- Guards the wires where they leave the cut ends of a drone's carbon arm tube; the bare edge would saw through the insulation as the arm shakes.
- Tube: 25 mm outside, 23 mm inside, square-cut ends. One guard at each end, two per tube, 480 a year.
- Through it pass two power wires 3.4 mm across and a 2 mm signal lead. The arm's plug, 15.5 x 8.2 mm, must also go through.
- With the guard in place, the tube's end slides through clamps bored 25.06 mm.
- No load but the wires' pull. Outdoors, constant vibration at about 83 Hz.

The wires need a smooth, softer edge than cut carbon. ABS is gentle on insulation, light, and glues well. A plain ring like this turns from rod in two short set-ups.

The plug sets the bore: its diagonal is √(15.5² + 8.2²) = 17.5 mm, so I bore 19. Both mouths have 0.5 mm chamfers, so no sharp corner meets a wire.

The spigot is 22.8 mm across, 0.2 under the tube's bore, which leaves a film for glue. It goes in 5 mm; with so little pull that is enough, and its end is chamfered to start easily. The wall comes to 1.9 mm.

A 1.5 mm flange covers the tube's cut end. At 24.6 mm it stays inside the tube's outside diameter even when the spigot sits 0.1 mm off centre, so it can't catch in the clamps.

The part in build123d (millimetres):

```python
"""Tube bush."""

from build123d import *

TUBE_BORE = 23
BUSH_D, BUSH_BORE, BUSH_L, BUSH_FLANGE, BUSH_PLAY = 24.6, 19, 5, 1.5, 0.2  # the flange passes through the tube's clamps


def outline(points, radius=0):
    """The face within points, its corners rounded."""
    turning = sum(a[0] * b[1] - b[0] * a[1] for a, b in zip(points, [*points[1:], points[0]]))
    face = Face(Wire.make_polygon(points if turning > 0 else points[::-1]))
    return face.fillet_2d(radius, face.vertices()) if radius else face


r, spigot, bore = BUSH_D / 2, (TUBE_BORE - BUSH_PLAY) / 2, BUSH_BORE / 2
with BuildPart() as bush:
    with BuildSketch(Plane.XZ):
        add(outline([(bore + 0.5, -BUSH_FLANGE), (r, -BUSH_FLANGE), (r, 0), (spigot, 0), (spigot, BUSH_L - 0.5), (spigot - 0.5, BUSH_L), (bore + 0.5, BUSH_L), (bore, BUSH_L - 0.5), (bore, 0.5 - BUSH_FLANGE)]))
    revolve(axis=Axis.Z)

result = bush.part
```
